Under each wing of a radio-controlled glider an aileron servo's arm sticks out, where grass can catch it. Design a cover that is glued to the flat underside.

Datum: the aileron's hinge line, the horn's middle plane and the wing's underside. The arm turns about an axis 48.5 mm ahead of the hinge line and 6.1 mm inside the wing. It reaches 15 mm from that axis and swings up to 40° each way. The bent wire in it occupies 4.8 mm inboard to 0.6 mm outboard of the horn's plane. The wire runs aft to a pin 7 mm behind the hinge line and 12.5 mm below the wing. Its 17 mm long clevis, 3.4 mm across at the front end, moves about 6 mm fore and aft.

Air speed is up to 20 m/s, with sun and wet grass. Each aircraft has one on either wing: 40,000 a year.

Grass has to slide off, so the guard is a hood that rises from 1.5 mm at its front to 17.2 mm. The back is open, because the wire leaves there and the clevis comes up to it at the end of its stroke.

Inside it is 11 mm wide. Set 1 mm inboard of the horn's plane, it clears the bent wire by about 1.7 mm on the inboard side. The inside height of 16 mm leaves room for the arm, which reaches 8.9 mm below the wing, and for the wire as it slopes down toward its pin.

The shape is symmetrical, so one moulding serves both wings. It is ASA for the sunlight, with a 1.2 mm wall. A flange of the same thickness, 16.4 mm wide with a rounded front, gives the glue its area and carries the gate and parting line. The hood draws straight off its core.

CAD program (FreeCAD, mm):

```python
"""Servo guard. A hood over the aileron servo's arm, open at the back; z = 0 lies on the wing."""

import math
import FreeCAD as App
import Part
from FreeCAD import Vector

GUARD = [(-80, 1.5, 3), (-77, 5.5, 4.7), (-70, 10.5, 6), (-58, 14.7, 6.7), (-44, 16.7, 6.7), (-30, 17.2, 6.7), (-15, 17.2, 6.7)]  # y from the hinge, height, half width
GUARD_WALL = 1.2


def sin(degrees):
    return math.sin(math.radians(degrees))


def cos(degrees):
    return math.cos(math.radians(degrees))


def row_at(rows, t, along=lambda v: v):
    """The row at t, on smooth curves through the rows that never overshoot them."""
    knots = [along(r[0]) for r in rows]
    rates = [[(v - u) / (t1 - t0) for u, v in zip(a[1:], b[1:])] for a, b, t0, t1 in zip(rows, rows[1:], knots, knots[1:])]
    slopes = [rates[0], *([2 * p * q / (p + q) if p * q > 0 else 0 for p, q in zip(a, b)] for a, b in zip(rates, rates[1:])), rates[-1]]
    k = min(max(sum(along(t) > v for v in knots) - 1, 0), len(rows) - 2)
    h = knots[k + 1] - knots[k]
    f = (along(t) - knots[k]) / h
    return (t, *((1 + 2 * f) * (1 - f) ** 2 * a + f * (1 - f) ** 2 * h * p + f * f * (3 - 2 * f) * b + f * f * (f - 1) * h * q
                 for a, b, p, q in zip(rows[k][1:], rows[k + 1][1:], slopes[k], slopes[k + 1])))


def steps(first, last, count, crowd=1.0):
    """Stations from first to last, crowded toward the first by a power."""
    return [first + (last - first) * (k / (count - 1)) ** crowd for k in range(count)]


def curve(points, periodic=False):
    spline = Part.BSplineCurve()
    spline.interpolate(Points=[Vector(*p) for p in points], PeriodicFlag=periodic,
                       Parameters=[float(k) for k in range(len(points) + periodic)])
    return spline.toShape()


def oval(y, top, bottom, half, below, above):
    """A section across y; below and above: 2 is an ellipse, 4 nearly square."""
    points = []
    for angle in range(180, 540, 15):
        n = above if sin(angle) > 0 else below
        r = (abs(cos(angle)) ** n + abs(sin(angle)) ** n) ** (-1 / n)
        points.append((half * r * cos(angle), y, (top + bottom) / 2 + (top - bottom) / 2 * r * sin(angle)))
    return Part.Wire([curve(points, periodic=True)])


def guard_body(wall=0.0, past=0.0):
    sections = []
    for y in steps(GUARD[0][0], GUARD[-1][0] + past, 14, 1.6):
        _, high, half = row_at(GUARD, y)
        lean = math.atan((row_at(GUARD, y + 0.01)[1] - high) / 0.01)
        inward = wall * math.cos(lean)
        sections.append(oval(y + wall * math.sin(lean), high + 8 - inward, inward - high, half - wall, 3, 3))
    return Part.makeLoft(sections, True, False, False, 8)


guard = guard_body().common(Part.makeBox(40, 100, 30, Vector(-20, -100, -30)))

# glue flange
width = 2 * GUARD[-1][2] + 3
length = GUARD[-1][0] - GUARD[0][0] + 2
flange = Part.makeBox(width, length, GUARD_WALL, Vector(-width / 2, GUARD[-1][0] - length, -GUARD_WALL))
corners = [e for e in flange.Edges
           if abs(e.CenterOfMass.z + GUARD_WALL / 2) < 0.01 and e.CenterOfMass.y < GUARD[0][0]]
flange = flange.makeFillet(GUARD[-1][2], corners)

guard = guard.fuse(flange).removeSplitter()
guard = guard.cut(guard_body(GUARD_WALL, 2)).removeSplitter()

result = guard
Part.show(result)
```
